Two ball bearings sit in the 52 mm bore of a steel trunnion in a robot's wrist and must not creep out under a bevel gear's thrust of 0.6 kN. The outer bearing ends 2 mm below the trunnion's end face, which has three M6 threads, 10 mm deep, on a 68 mm circle. A 31 mm shaft passes through and carries a gear that spins 14 mm above the same face. The room is filled with oil to two thirds. Design the piece that holds the bearings in; the yearly need is 60.

Thrust of 0.6 kN is only 200 N on each of the three M6 screws, so the room under the gear decides the shape. A flange 4 mm thick with 6 mm screw heads on it ends 10 mm above the trunnion and leaves 4 mm to the gear.

A spigot of 51.96 mm, 2 mm long, reaches down to the bearing's outer ring and centres the piece in the bore. The 46 mm bore keeps it off the inner ring and the shaft. The flange is 82 mm across, which leaves 3.7 mm of metal outside the 6.6 mm holes.

It is a plain ring, so it is turned from S355 and drilled. Nothing runs on it, and it needs no hardening.

The model, in FreeCAD:

```python
"""Axle retainer. z runs outward along the shaft from the wrist's centre; the trunnion's end face lies at z = 90."""

import math
import FreeCAD as App
import Part
from FreeCAD import Vector

CLEAR = {6: 6.6}
RUNNING = 0.04


def polar(r, angle):
    return r * math.cos(math.radians(angle)), r * math.sin(math.radians(angle))


def ring_of(d, count, start=0):
    return tuple(polar(d / 2, start + 360 * k / count) for k in range(count))


def half_section(points):
    points = [Vector(r, 0, z) for r, z in points]
    return Part.Face(Part.makePolygon(points + points[:1]))


def spun(points):
    return half_section(points).revolve(Vector(0, 0, 0), Vector(0, 0, 1), 360)


START, TRUNNION_END, END = 88, 90, 94
EDGE = 0.5
SPIGOT, FLANGE, BORE = (52 - RUNNING) / 2, 82 / 2, 46 / 2
RETAINER_BOLTS = ring_of(68, 3)

retainer = spun([
    (SPIGOT - EDGE, START),
    (SPIGOT, START + EDGE),
    (SPIGOT, TRUNNION_END),
    (FLANGE - EDGE, TRUNNION_END),
    (FLANGE, TRUNNION_END + EDGE),
    (FLANGE, END - EDGE),
    (FLANGE - EDGE, END),
    (BORE + EDGE, END),
    (BORE, END - EDGE),
    (BORE, START + EDGE),
    (BORE + EDGE, START),
])
holes = [Part.makeCylinder(CLEAR[6] / 2, END - TRUNNION_END + 2, Vector(x, y, TRUNNION_END - 1)) for x, y in RETAINER_BOLTS]

result = retainer.cut(holes)
Part.show(result)
```
